- Drives one of two rollers that turn against each other and draw rice down. Two gears a machine, 2,400 a year.
- The roller shafts, 10 mm, stand 98 mm apart and the two gears mesh. One also meshes with a 20-tooth, module 1 pinion at 59 mm.
- Datum: z 0 at one bearing's inner ring; the other stands at z 30. The pinion's teeth span z 1 to 29.
- Each shaft has a 3 mm cross hole at z 15. Both holes must be able to lie parallel with the gears in mesh, using one and the same gear.
- Another shaft stands 59.1 mm away. It is 14 mm thick up to z 10, and 20 mm or more beyond.
- Torque 6.3 N m at 30 rpm, greased, enclosed.

Centre distances of 98 and 59 mm with a 20-tooth module 1 pinion leave one answer: 98 teeth. The tips then reach 50 mm radius. Beside the neighbouring shaft's 14 mm part that leaves 2 mm, but beside its 20 mm part they would collide. So the teeth must lie below z 10. A rim 8 mm wide, from z 2 to 10, would leave no gap: the tips reach 0.9 mm over the 20 mm part and would rub on its end. So the toothed rim and web are 7 mm wide and end at z 9, for a gap of 1 mm.

The tooth force is 6.3/0.049 = 128 N. On a 7 mm face that bends the teeth with about 41 MPa, easy for C45 without hardening. The blank is turned, drilled, hobbed and blackened.

The cross pin sits at z 15, outside the teeth, so a 20 mm hub runs on to z 20. A loose sleeve can fill the rest up to the far bearing.

The pin's hole lies a quarter of a pitch off a tooth. Two equal gears, the same side up, then mesh with their pins parallel.

Six 24 mm holes in the web save about 150 g.

The model, in CadQuery:

```python
"""Large gear."""

import math
import cadquery as cq

MODULE = 1
BACKLASH = 0.08
LARGE = 98
SHAFT_D = 10
CROSS_PIN = 3
GAP = 30
GEAR_L = 20
GEAR_W = 7  # from z 2 to 9, 1 mm short of the neighbouring shaft's 20 mm part


def polar(r, angle):
    return r * math.cos(math.radians(angle)), r * math.sin(math.radians(angle))


def level(z):
    return cq.Workplane("XY", origin=(0, 0, z))


def toothed(teeth, z):
    """Involute teeth of 20 degrees, one of them on the x axis."""
    pitch = MODULE * teeth / 2
    base, root, tip = pitch * math.cos(math.radians(20)), pitch - 1.25 * MODULE, pitch + MODULE

    def involute(r):
        a = math.acos(min(base / r, 1))
        return math.tan(a) - a

    def half(r):
        return math.degrees((math.pi * MODULE / 2 - BACKLASH) / (2 * pitch) + involute(pitch) - involute(r))

    def at(k, r, side):
        return polar(r, 360 * k / teeth + side * half(r))

    start = max(base, root + 0.3)
    middle = (start + tip) / 2
    profile = level(z).moveTo(*at(-1, root, 1))
    for k in range(teeth):
        profile = (
            profile.lineTo(*at(k, root, -1))
            .lineTo(*at(k, start, -1))
            .threePointArc(at(k, middle, -1), at(k, tip, -1))
            .lineTo(*at(k, tip, 1))
            .threePointArc(at(k, middle, 1), at(k, start, 1))
            .lineTo(*at(k, root, 1))
        )
    return profile.close()


def cross_hole(z, turn=0, d=CROSS_PIN):
    plane = cq.Plane(origin=(*polar(-25, turn), z), xDir=(0, 0, 1), normal=(*polar(1, turn), 0))
    return cq.Workplane(plane).circle(d / 2).extrude(50)


def bored(d, z0, z1):
    """The section of a bore with a lead-in at each end."""
    return [(d / 2 + 0.5, z1), (d / 2, z1 - 0.5), (d / 2, z0 + 0.5), (d / 2 + 0.5, z0)]


GEAR_HUB = [(7, 0), (7, 2), (10, 2), (10, GEAR_L - 0.5), (9.5, GEAR_L), *bored(SHAFT_D, 0, GEAR_L)]
teeth = LARGE

hub = cq.Workplane("XZ").polyline(GEAR_HUB).close().revolve(360, (0, 0, 0), (0, 1, 0))

result = (
    toothed(teeth, 2)
    .extrude(GEAR_W)
    .cut(level(0).circle(13 / 2).extrude(GEAR_L))
    .union(hub)
    .cut(level(2).polarArray(30, 30, 360, 6).circle(24 / 2).extrude(GEAR_W))
    .cut(cross_hole(GAP / 2, -90 / teeth))
)
```
